Each of a motor's two leads is soldered by the customer to a contact that passes through the plastic end cap. Inside, a springy bronze leaf 2 mm wide and 0.15 mm thick is spot-welded to the contact's flat face, with its centreline 2.3 mm above the cap's inner floor. The floor is 2 mm thick and has a slot of 3.32 by 0.5 mm. The contact must not slide either way when the lead is pushed or pulled, nor come loose as the solder heats it. About 7.5 mm should stand out behind the cap for the lead, and the current is 0.3 A in running and 1.2 A at stall. Two go into every motor, 400,000 a year.

It has to weld, solder and be staked, so I stamp it from C260 brass strip, 0.5 mm thick to suit the slot.

The tag is 3.4 mm wide, 0.08 mm more than the slot, so it grips as it is pushed in. Inside, a head 4.6 mm wide forms two 0.6 mm shoulders that rest on the floor. The head is 3.5 mm high and covers the leaf, whose upper edge lies at 3.3 mm.

Behind the floor, a lug is pushed up from each edge against the cap's back. Shoulders and lugs hold the contact both ways without relying on the plastic's grip, which softens under the iron.

The tag stands out 7.5 mm and ends in a round eye of 1.7 mm, with 0.85 mm of metal each side, so a lead can be hooked before soldering. The narrowest section is beside the eye, 1.7 mm wide in all: 1.2 A / 0.85 mm² is 1.4 A/mm², which is little for brass.

The model, in FreeCAD:

```python
"""Terminal. Lies flat: its shoulders on X, the solder eye toward -Y."""

import FreeCAD as App
import Part
from FreeCAD import Vector

CAP_FLOOR = 2
TERMINAL_T = 0.5
TERMINAL_W = 3.4
TERMINAL_L = 7.5
EYE_D = 1.7
TERMINAL_HEAD_W = 4.6
TERMINAL_HEAD_L = 3.5
LUG_W = 0.5
LUG_L = 0.6
staked = True

eye = CAP_FLOOR + TERMINAL_L - TERMINAL_W / 2

head = Part.makeBox(TERMINAL_HEAD_W, TERMINAL_HEAD_L, TERMINAL_T, Vector(-TERMINAL_HEAD_W / 2, 0, 0))
corners = [
    e for e in head.Edges
    if abs(e.CenterOfMass.y - TERMINAL_HEAD_L) < 1e-6 and abs(e.CenterOfMass.z - TERMINAL_T / 2) < 1e-6
]
head = head.makeFillet(TERMINAL_T, corners)

shank = Part.makeBox(TERMINAL_W, eye, TERMINAL_T, Vector(-TERMINAL_W / 2, -eye, 0))
eye_end = Part.makeCylinder(TERMINAL_W / 2, TERMINAL_T, Vector(0, -eye, 0))
eye_hole = Part.makeCylinder(EYE_D / 2, TERMINAL_T, Vector(0, -eye, 0))
terminal = head.multiFuse([shank, eye_end]).removeSplitter().cut(eye_hole)

if staked:  # a lug is pushed up from each edge against the cap's back
    lugs = Part.makeBox(
        TERMINAL_W + 2 * LUG_W, LUG_L, TERMINAL_T,
        Vector(-TERMINAL_W / 2 - LUG_W, -CAP_FLOOR - LUG_L, 0),
    )
    terminal = terminal.fuse(lugs)
    for x in (-TERMINAL_W / 2, TERMINAL_W / 2):
        notch = Part.makeBox(
            LUG_W, 2 * LUG_L, TERMINAL_T,
            Vector(x - LUG_W / 2, -CAP_FLOOR - 3 * LUG_L, 0),
        )
        terminal = terminal.cut(notch)

result = terminal.removeSplitter()
Part.show(result)
```
